Design the dog that hangs under a robot's turret and meets a post on the base at each end of a ±180° turn.

Datum: the turret's axis, and the underside of the ring that carries the dog; heights run downward.

- Ring: four M12 threads at radius 268, ±11° and ±26°; two 16 mm dowel holes at radius 263, ±18.5°.
- Drum beside it: wall at radius 238, with a groove to radius 230 from 0.5 mm above the datum to 10.5 mm below. The groove must keep the dog up if the ring stretches.
- Post: about 36 mm thick, its top 9 mm down. At the stop it rests 344 mm behind the axis and 57 mm to either side.
- Fixed lugs pass 28 mm down, all beyond radius 320.
- Crash force: 55 kN, 345 mm from the axis. The dog must not bend permanently.

Yearly need: 400.

The shape is flat, so I flame-cut it from 25 mm S355 plate, then drill and mill it. That thickness overlaps the post by 16 mm and leaves 3 mm over the lugs.

A curved foot from radius 232 to 291, over ±32°, takes the screws and dowels. A tab 60 mm wide reaches out to radius 358, past the post's contact. Half its width plus the post's radius is 48 mm, less than the 57 mm offset, so the turret gets its full half turn.

The tab bends over 56 mm from the foot's edge: 55 kN × 56 mm / 15,000 mm³ = 205 MPa, below yield. Fillets of 8 mm ease its root.

The inner edge is milled away from below as far as radius 242. What remains is a 10 mm tongue that runs in the groove with 0.5 mm of play above and below.

The dowel holes are reamed through dog and ring together, so both dowels take shear.

The model, in CadQuery:

```python
"""Stop dog. Its underside lies on z = 0 and the ring's underside on z = 25; z is the turret's axis, and the tab points to -x."""

import math
import cadquery as cq

DOWEL_GRIP = 0.02
CLEARANCE = {3: 3.4, 4: 4.5, 5: 5.5, 6: 6.6, 8: 9, 10: 11, 12: 13.5, 16: 17.5}
COUNTERBORE = {5: 10, 6: 11, 8: 15, 10: 18, 12: 20, 16: 26}


def polar(radius, angle, centre=(0, 0)):
    return centre[0] + radius * math.cos(math.radians(angle)), centre[1] + radius * math.sin(math.radians(angle))


DOG_THICK = 25
DOG_ARC = (242, 291, 32)
DOG_TAB = (358, 60)
DOG_SCREWS = [polar(268, 180 + angle) for angle in (-26, -11, 11, 26)]
DOG_DOWEL = 16
DOG_DOWELS = [polar(263, 180 + angle) for angle in (-18.5, 18.5)]  # both bear in a crash, so their holes are reamed through dog and ring together
DOG_TONGUE = (232, 10)  # radius, thickness: it runs in a track round the drum, and keeps the dog up

inner, outer, half = DOG_ARC

tab = (
    cq.Workplane("XY")
    .center(-DOG_TAB[0] + 50, 0)
    .rect(100, DOG_TAB[1])
    .extrude(DOG_THICK)
    .edges("|Z")
    .fillet(3)
)
sector = (
    cq.Workplane("XY")
    .polyline([(0, 0), polar(500, 180 - half), polar(500, 180 + half)])
    .close()
    .extrude(DOG_THICK)
)

dog = (
    cq.Workplane("XY")
    .circle(outer)
    .extrude(DOG_THICK)
    .union(tab)
    .cut(cq.Workplane("XY").circle(DOG_TONGUE[0]).extrude(DOG_THICK))
    .intersect(sector)
    .edges("|Z")
    .filter(lambda edge: abs(edge.Center().y) > DOG_TAB[1] / 2 - 1 and edge.Center().x > -outer)
    .fillet(8)
)

# tongue
dog = dog.cut(cq.Workplane("XY").circle(inner).extrude(DOG_THICK - DOG_TONGUE[1]))

# screw holes and dowel holes
under = cq.Workplane(cq.Plane(origin=(0, 0, 0), xDir=(1, 0, 0), normal=(0, 0, -1)))
dog = (
    dog.copyWorkplane(under)
    .pushPoints(DOG_SCREWS)
    .cboreHole(CLEARANCE[12], COUNTERBORE[12], 1.5)
    .pushPoints(DOG_DOWELS)
    .hole(DOG_DOWEL - DOWEL_GRIP)
)

result = dog
```
